The encoder at the back of a servo motor is closed in by this lid, which comes off for service and must keep dust out (IP50). Taking the rear housing's end face as datum, it fits a 72 H8 bore with 6.5 mm of depth and four 2.6 mm pilot holes for 2.9 x 9.5 mm tapping screws at (±28.5, 32.5) and (±37.8, −20.6) mm from the axis, while the encoder's plug and wires stand up to 4.5 mm out behind that face, within 29 mm of the axis. It carries no load beyond handling, and 10,000 are needed a year.

A thin lid in this number is a die casting; A380 fills 2 mm walls. Only the face and the spigot are turned, since they make the seal. The spigot is 71.96 mm across and 6 mm long, with a groove 2.1 mm wide and 1.15 mm deep for a 1.5 mm O-ring.

The plate is 2 mm thick and its outline reaches out to the four screws, whose holes are cast in, so no drilling is needed. A round dome, 64 mm across, gives 5.5 mm of depth inside for the wires and brings the total height behind the face to 7.5 mm. Its side wall has only 0.15 mm of draft, so that lathe jaws can grip it while the spigot is turned.

CAD program (CadQuery, mm):

```python
"""Rear cover."""

import cadquery as cq

STOCK = 0.5  # cast on faces that are machined
LEAD_IN, PLATE_TAPER = 0.5, 0.996
CLEAR_M3 = 3.4
SPIGOT_LENGTH, SPIGOT_PLAY = 6, 0.04  # the play is in diameter, between the spigot and its bore as drawn
GROOVE_WIDE = 2.1
GROOVE_DEEP = 1.15
GROOVE_FROM = 2
SQUARE = 89.4
COVER_BORE = 72
COVER_T = 2
COVER_H = 7.5
COVER_INSIDE_D = 64.6
DOME_D, DOME_DRAFT = 64, 0.15  # its wall is upright but for the draft, so that the lathe can hold it
COVER_HALF = [(32.6, 40, 4.5), (32.6, 21, 3), (39.5, 10, 8), (39.5, -13, 8), (41.6, -18, 3), (41.6, -24.4, 3.5), (31.5, -25, 4), (16.5, -36, 3), (11, -40, 5)]
COVER_SCREWS = [(side * x, y) for x, y in ((28.5, 32.5), (37.8, -20.6)) for side in (1, -1)]


def outline(corners):
    """A polygon through corners (x, y) or (x, y, radius)."""
    points = [corner[:2] for corner in corners]
    sketch = cq.Sketch().polygon([*points, points[0]])
    for x, y, radius in (corner for corner in corners if len(corner) == 3):
        sketch = sketch.vertices(cq.selectors.NearestToPointSelector((x, y, 0))).fillet(radius).reset()
    return sketch


def section(corners):
    """Half a section (radius, z), to be revolved about Z."""
    return cq.Workplane("XZ").placeSketch(outline(corners))


def level(z):
    return cq.Location(cq.Vector(0, 0, z))


def left_and_right(half):
    return [*half, *[(-x, *rest) for x, *rest in reversed(half)]][::-1]


def drafted_plate(corners, parting, face):
    """Both outlines of a cast plate, which narrows from the parting to its other face."""
    narrow = [(PLATE_TAPER * x, PLATE_TAPER * y, *radius) for x, y, *radius in corners]
    return [outline(corners).moved(level(parting)), outline(narrow).moved(level(face))]


def spigot(diameter, face, way):
    """The turned outside of a spigot with its O-ring groove, from the face that it stands on to its lead-in."""
    r = (diameter - SPIGOT_PLAY) / 2
    steps = [(r, 0), (r, GROOVE_FROM), (r - GROOVE_DEEP, GROOVE_FROM), (r - GROOVE_DEEP, GROOVE_FROM + GROOVE_WIDE), (r, GROOVE_FROM + GROOVE_WIDE),
             (r, SPIGOT_LENGTH - LEAD_IN), (r - LEAD_IN, SPIGOT_LENGTH)]
    return [(radius, face + way * z) for radius, z in steps]


def cast_spigot(radius, face, end, root):
    """A spigot as cast, with its draft and a rounded root."""
    foot = radius + 0.3 + root
    return section([(0, face - 0.5), (foot, face - 0.5), (foot, face), (radius + 0.3, face, root), (radius, end), (0, end)])


def spigot_cut(diameter, face, way, inside, outside):
    """All that the lathe takes off round a spigot: the face, the spigot and its end."""
    end = face + way * SPIGOT_LENGTH
    return section([(outside, face), *spigot(diameter, face, way), (inside, end), (inside, end + way * 2), (outside, end + way * 2)])


def cover_hollow():
    inner, top, dome = COVER_INSIDE_D / 2, SPIGOT_LENGTH + STOCK, DOME_D / 2 - COVER_T
    return section(
        [(0, top), (inner + 0.2, top), (inner - 0.1, 2, 1.5), (dome, 0, 1.5), (dome - 0.35, COVER_T - COVER_H, 1), (0, COVER_T - COVER_H)]
    ).revolve()


def cover_casting():
    r = COVER_BORE / 2
    plate = cq.Workplane().placeSketch(*drafted_plate(left_and_right(COVER_HALF), STOCK, -COVER_T)).loft(ruled=True)
    dome = section(
        [(0, -1), (r, -1), (r, -COVER_T), (DOME_D / 2, -COVER_T, 0.6), (DOME_D / 2 - DOME_DRAFT, -COVER_H, 1.2), (0, -COVER_H)]
    ).revolve()
    hole = cq.Solid.makeCone(CLEAR_M3 / 2 + 0.1, CLEAR_M3 / 2 - 0.1, COVER_T + STOCK)
    holes = (
        cq.Workplane(origin=(0, 0, -COVER_T))
        .pushPoints(COVER_SCREWS)
        .eachpoint(lambda place: hole.moved(place))
    )
    return (
        plate
        .union(dome)
        .union(cast_spigot(r + 0.35, STOCK, SPIGOT_LENGTH + STOCK, 0.6).revolve())
        .cut(cover_hollow())
        .cut(holes)
    )


cover = cover_casting().cut(spigot_cut(COVER_BORE, 0, 1, 0, SQUARE).revolve())

result = cover
```
